A worm gearmotor turns a steering drive's large gear through this small one. Distances are from the motor's mounting face.

- Motor shaft: 8 mm, ending at 22 mm, with a flat 1 mm deep that starts at 2.5 mm.
- The motor's pilot reaches to 2 mm. The plate that carries it reaches to 3 mm and has a 21 mm hole.
- Mating gear: acetal, 72 teeth, module 1, 20 deg, its teeth from 9.1 to 21.1 mm, on 45 mm centres.
- Ratio 4:1, with 0.2 mm of backlash shared by both gears.
- A clutch in the large gear slips at 9 N m, which puts 250 N on the teeth. Speed is 40 rpm.
- The part must come off the shaft for service.
- 200 a year, for dry indoor use.

The 4:1 ratio and 45 mm centres fix 18 teeth of module 1. Each tooth is cut 0.1 mm thin for its half of the backlash.

The toothed part is 14 mm long and overlaps the 12 mm gear by about 1 mm at each end, so small errors along the shaft do not narrow the contact. At 250 N over 12 mm, with a form factor of 0.31, the teeth see 67 MPa. That is light for C45.

A 16 mm hub beside the teeth leaves a 4 mm wall for an M4 set screw, which bears on the shaft's flat. The screw stands 5 mm from the motor's face, just clear of the plate, so a key can reach it. The total length of 19.8 mm ends 0.2 mm short of the motor's pilot.

The blank is turned and reamed in one chucking, then hobbed on its bore, so the teeth run true to the shaft. Their root circle is 15.5 mm, so the hob runs out 0.25 mm deep into the 16 mm hub. The program does not draw these marks; they leave 3.75 mm of wall for the set screw and do no harm.

CAD program (FreeCAD, mm):

```python
"""Pinion. Z = 0 is its toothed end, 22 mm from the motor's mounting face; Z rises toward the motor."""

from math import acos, cos, degrees, pi, radians, sin, tan
import FreeCAD as App
import Part
from FreeCAD import Vector

MODULE = 1
PINION_TEETH = 18
BACKLASH = 0.2
PINION_W, PINION_HUB, PINION_L, PINION_SCREW, MOTOR_SHAFT = 14, 16, 19.8, 17, 8


def polar(r, angle):
    return Vector(r * cos(radians(angle)), r * sin(radians(angle)), 0)


def spur(teeth):
    """Involute teeth of 20 degrees, the first on +X."""
    pitch = MODULE * teeth / 2
    base, root, tip = pitch * cos(radians(20)), pitch - 1.25 * MODULE, pitch + MODULE
    involute = lambda r: tan(acos(base / r)) - acos(base / r)
    half = lambda r: degrees((pi * MODULE - BACKLASH) / (4 * pitch) + involute(pitch) - involute(max(r, base)))
    start, edges = max(base, root), []
    for k in range(teeth):
        middle = 360 * k / teeth
        if root < base:
            edges.append(Part.LineSegment(*(polar(r, middle - half(r)) for r in (root, base))).toShape())
        edges.append(Part.Arc(*(polar(r, middle - half(r)) for r in (start, pitch, tip))).toShape())
        edges.append(Part.Arc(*(polar(tip, middle + s * half(tip)) for s in (-1, 0, 1))).toShape())
        edges.append(Part.Arc(*(polar(r, middle + half(r)) for r in (tip, pitch, start))).toShape())
        if root < base:
            edges.append(Part.LineSegment(*(polar(r, middle + half(r)) for r in (base, root))).toShape())
        edges.append(Part.Arc(*(polar(root, middle + a) for a in (half(root), 180 / teeth, 360 / teeth - half(root)))).toShape())
    return Part.Face(Part.Wire(edges))


p = spur(PINION_TEETH).extrude(Vector(0, 0, PINION_W))
hub = Part.makeCylinder(PINION_HUB / 2, PINION_L - PINION_W, Vector(0, 0, PINION_W))
p = p.fuse(hub).removeSplitter()
p = p.cut(Part.makeCylinder(MOTOR_SHAFT / 2, PINION_L + 2, Vector(0, 0, -1)))
rims = [e for e in p.Edges if isinstance(e.Curve, Part.Circle) and abs(e.Curve.Radius - MOTOR_SHAFT / 2) < 1e-3]
p = p.makeChamfer(0.4, rims)
p = p.cut(Part.makeCylinder(4 / 2, PINION_HUB, Vector(0, 0, PINION_SCREW), Vector(1, 0, 0)))

result = p
Part.show(result)
```
